We need the pinion for a small servo motor: 15,000 rpm free, 2.8 mN m at stall, reversing all the time.

Heights are from the motor's front face. The plain round shaft is 1.0 mm across and ends at 3.4 mm. The motor's own bush stands up to 0.7 mm and must not be rubbed. The shaft passes through a 4 mm hole in a deck whose upper face there is at 1.0 mm.

The mating wheel has 58 teeth of module 0.2, 20 degree pressure angle, profile shift -0.65, and is 11.74 mm across. It lies between 1.8 and 2.6 mm, on centres of 6.7 mm. The stage must give 5.8 to 1. The mesh is greased. Yearly need: 200,000.

A ratio of 5.8 on a 58-tooth wheel means 10 teeth. The tooth force at stall is 2.8 mN m / 1.0 mm = 2.8 N, so brass is strong enough and the teeth need no cutting: I part the pinion from drawn brass pinion wire and ream it.

The profile is shifted outward by 0.2. That thickens the roots of so small a pinion and suits the wheel's inward shift at 6.7 mm centres. It makes the tips 2.48 mm and the roots 1.58 mm across.

The bore is 0.985 mm, a 0.015 mm press on the shaft, and leaves 0.30 mm of wall under the roots. A 0.1 mm countersink at one end starts the shaft.

The length is 2.0 mm, from 1.0 to 3.0 mm above the motor's face. That clears the motor's bush by 0.3 mm, covers the wheel with margin at both sides, and gives the press fit more length than the wheel's 0.8 mm alone would.

CAD program (FreeCAD, mm):

```python
"""Motor pinion, drawn upside down: z = 0 is its outer end, 3.0 mm above the motor's face, and the countersunk end faces the motor."""

from math import acos, cos, pi, radians, sin, tan

import FreeCAD as App
import Part
from FreeCAD import Vector

SHAFT_PRESS = 0.015  # on the motor's shaft


class Gear:
    """Involute teeth, and the heights of their two faces above the servo's underside; the motor's front face is at 17.6 there."""

    thinning = 0.06  # of a module, for backlash
    pressure_angle = 20

    def __init__(self, module, teeth, shift, low, high):
        self.module = module
        self.teeth = teeth
        self.shift = shift
        self.low = low
        self.high = high

    @property
    def tip_d(self):
        return self.module * (self.teeth + 2 + 2 * self.shift)

    @property
    def root_d(self):
        return self.module * (self.teeth - 2.5 + 2 * self.shift)

    @property
    def width(self):
        return self.high - self.low

    @property
    def backlash(self):
        return self.thinning * self.module


FIRST_WHEEL = Gear(0.2, 58, -0.65, 19.4, 20.2)
MOTOR_PINION = Gear(FIRST_WHEEL.module, 10, 0.2, 18.6, 20.6)
EDGE = 0.1
MOTOR_SHAFT_D = 1.0
MOTOR_PINION_BORE = MOTOR_SHAFT_D - SHAFT_PRESS


def toothed(gear):
    """The outline of a gear, with a tooth on +x. Flanks run radially under the base circle."""
    alpha = radians(gear.pressure_angle)
    pitch_r = gear.module * gear.teeth / 2
    base_r, root_r, tip_r = pitch_r * cos(alpha), gear.root_d / 2, gear.tip_d / 2
    thickness = gear.module * (pi / 2 + 2 * gear.shift * tan(alpha)) - gear.backlash
    start_r = max(base_r, root_r)

    def polar(r, angle):
        return Vector(r * cos(angle), r * sin(angle), 0)

    def flank(r, side, turn):
        roll = acos(min(base_r / r, 1))
        angle = turn + side * (thickness / (2 * pitch_r) + tan(alpha) - alpha - tan(roll) + roll)
        return polar(r, angle)

    step = 2 * pi / gear.teeth
    mid_r = (start_r + tip_r) / 2
    outline = []
    for turn in (k * step for k in range(gear.teeth)):
        if start_r > root_r:
            outline.append(Part.LineSegment(flank(root_r, -1, turn), flank(start_r, -1, turn)))
        outline.append(Part.Arc(*[flank(r, -1, turn) for r in (start_r, mid_r, tip_r)]))
        outline.append(Part.Arc(flank(tip_r, -1, turn), polar(tip_r, turn), flank(tip_r, 1, turn)))
        outline.append(Part.Arc(*[flank(r, 1, turn) for r in (tip_r, mid_r, start_r)]))
        if start_r > root_r:
            outline.append(Part.LineSegment(flank(start_r, 1, turn), flank(root_r, 1, turn)))
        outline.append(Part.Arc(flank(root_r, 1, turn), polar(root_r, turn + step / 2), flank(root_r, -1, turn + step)))
    return Part.Face(Part.Wire([curve.toShape() for curve in outline]))


gear = MOTOR_PINION
bore = MOTOR_PINION_BORE

part = toothed(gear).extrude(Vector(0, 0, gear.width))
part = part.cut(Part.makeCylinder(bore / 2, gear.width + 2, Vector(0, 0, -1)))
sink_r = bore / 2 + EDGE
part = part.cut(Part.makeCone(sink_r, 0, sink_r, Vector(0, 0, gear.width), Vector(0, 0, -1)))

result = part
Part.show(result)
```
